A cooking lid of domed glass has a steam vent, and the hole needs a lining that protects its edge. Design that lining; 50,000 a year.

Datum: the hole's axis and the glass's upper face. The glass is 4 mm thick and tempered. The hole is 6.4 mm, with a 0.3 mm chamfer at the top. The lining must stay in for good, without loading the glass hard.

Below, the knobs of the egg cups can come within 3 mm of the glass, so stand no more than 1 mm proud on that side. Above, a hand may wipe across it.

Steam at 100 °C passes through whenever the pan boils. There is no pressure to hold: surplus also escapes round the lid's edge. Keep at least 4 mm of clear bore.

It has to go in from one side and then hold on both, so it starts as a flanged straight tube and is flared under the glass once in place.

The tube is 6 mm outside, 0.2 mm a side inside the hole, and 0.4 mm thick, which leaves a 5.2 mm bore. The top flange is 10 mm across. The flare is 8 mm across and stands only 0.7 mm below the glass, so it keeps about 2.3 mm from the knobs.

Flange and flare are 4.3 mm apart, which leaves 0.3 mm of play on glass of exactly 4 mm. A gap of 4.1 mm would be too little: 4 mm float glass may be anything from 3.8 to 4.2 mm thick, and the thickest is 0.1 mm more than that, so the flare would clamp it. At 4.3 mm the thickest keeps 0.1 mm of play, and the flare stands 0.9 mm below the thinnest, still within the 1 mm allowed. The flaring punch runs to a fixed stop, so that the gap doesn't follow the glass. The bend under the flange has a 0.4 mm radius, which sits in the hole's chamfer.

Stainless 304 stands the steam and washing. The piece is drawn from strip as a small flanged cup in four steps, with an anneal on the way because the tube is deep for its width, and its floor is punched out.

The last draws harden the tube again, so it is annealed once more after the punching. Even then a 9 mm flare would ask too much of it: the middle of the wall would go from 5.6 to 9 mm across at the end, a stretch of 61%, where even soft 304 is sure of only about 45%. The 8 mm flare is a stretch of 43%, and still laps the 6.4 mm hole by 0.8 mm a side.

Punching leaves a burr on the flange's outer edge that could cut a wiping hand. The pieces are tumbled before that last anneal, until the edge is rounded by at least 0.1 mm.

CAD program (FreeCAD, mm):

```python
"""Eyelet."""

import math

import FreeCAD as App
import Part
from FreeCAD import Vector

GLASS_T = 4
VENT_D = 6
VENT_FLANGE_D = 10
VENT_FLARE_D = 8  # wider could split
VENT_T = 0.4
VENT_GRIP = GLASS_T + 0.3  # the glass may be 0.2 thicker
VENT_EDGE = 0.1  # least radius of the flange's edge, tumbled

VENT_R = VENT_D / 2
FLANGE_R = VENT_FLANGE_D / 2
FLARE_R = VENT_FLARE_D / 2
BEND_X = VENT_R + VENT_T  # centre of both bends


def line(x1, z1, x2, z2):
    return Part.LineSegment(Vector(x1, 0, z1), Vector(x2, 0, z2)).toShape()


def quarter(x, z, radius, middle):
    """Quarter circle about (x, z), with its middle at the given angle."""
    points = []
    for degrees in (middle - 45, middle, middle + 45):
        a = math.radians(degrees)
        points.append(Vector(x + radius * math.cos(a), 0, z + radius * math.sin(a)))
    return Part.Arc(*points).toShape()


profile = Part.Wire([
    # Face towards the glass
    line(FLANGE_R - VENT_EDGE, 0, BEND_X, 0),
    quarter(BEND_X, -VENT_T, VENT_T, 135),
    line(VENT_R, -VENT_T, VENT_R, -VENT_GRIP + VENT_T),
    quarter(BEND_X, -VENT_GRIP + VENT_T, VENT_T, 225),
    line(BEND_X, -VENT_GRIP, FLARE_R, -VENT_GRIP),
    # Face away from the glass
    line(FLARE_R, -VENT_GRIP, FLARE_R, -VENT_GRIP - VENT_T),
    line(FLARE_R, -VENT_GRIP - VENT_T, BEND_X, -VENT_GRIP - VENT_T),
    quarter(BEND_X, -VENT_GRIP + VENT_T, 2 * VENT_T, 225),
    line(VENT_R - VENT_T, -VENT_GRIP + VENT_T, VENT_R - VENT_T, -VENT_T),
    quarter(BEND_X, -VENT_T, 2 * VENT_T, 135),
    line(BEND_X, VENT_T, FLANGE_R - VENT_EDGE, VENT_T),
    # Rounded edge of the flange
    quarter(FLANGE_R - VENT_EDGE, VENT_T - VENT_EDGE, VENT_EDGE, 45),
    line(FLANGE_R, VENT_T - VENT_EDGE, FLANGE_R, VENT_EDGE),
    quarter(FLANGE_R - VENT_EDGE, VENT_EDGE, VENT_EDGE, -45),
])

result = Part.Face(profile).revolve(Vector(0, 0, 0), Vector(0, 0, 1), 360)
Part.show(result)
```
